When a small teaching robot runs on two driven wheels, its tail needs a third point of support that rolls forward and slides sideways in turns.

- It turns on a fixed steel pin, 1.6 mm in diameter, held in 2 mm holes in two flat ears whose inner faces are 27 mm apart.
- With the robot level, the floor is 13.7 mm below the pin's axis; the tail may sit up to 1.5 mm low.
- A sheet edge arches over it, with its crown 20 mm above the pin.
- Load is up to 3.5 N, at about 170 mm/s on school floors and tables, which it mustn't mark.
- No lubrication.
- One a robot, 3,000 a year.

A sphere suits this because it rolls ahead and has no edge to catch when the tail swings sideways. HDPE slides well when dry and is soft enough not to scratch a table. At 3,000 a year I turn it from rod and save a mould; a solid ball this thick would also sink as it cooled in one.

The diameter is 25.4 mm, so the ball reaches 12.7 mm below its own centre and the tail sits 1 mm low. Play round the pin and in the ears can add 0.5 mm, which just reaches the limit. Two flats, 6 mm across, cut its width to 24.7 mm. That leaves 2.3 mm of total side play between the ears, and the flats give the drill a square start.

The bore is 2.2 mm, loose on the 1.6 mm pin so that dust doesn't jam it. Pressure on the pin is only 3.5 / (24.7 × 1.6) = 0.09 MPa, so the plain bore needs no bush.

CAD program (FreeCAD, mm):

```python
"""Tail ball, drawn about its centre; Z runs along the pin, which lies level in the robot."""

from math import sqrt

import FreeCAD as App
import Part
from FreeCAD import Vector

BALL_D = 25.4
BALL_FLAT_D = 6
BALL_BORE = 2.2
BALL_HALF = sqrt(BALL_D ** 2 - BALL_FLAT_D ** 2) / 2

side = BALL_D + 1
ball = Part.makeSphere(BALL_D / 2)
ball = ball.common(Part.makeBox(side, side, 2 * BALL_HALF, Vector(-side / 2, -side / 2, -BALL_HALF)))
ball = ball.cut(Part.makeCylinder(BALL_BORE / 2, BALL_D, Vector(0, 0, -BALL_D / 2)))

result = ball
Part.show(result)
```
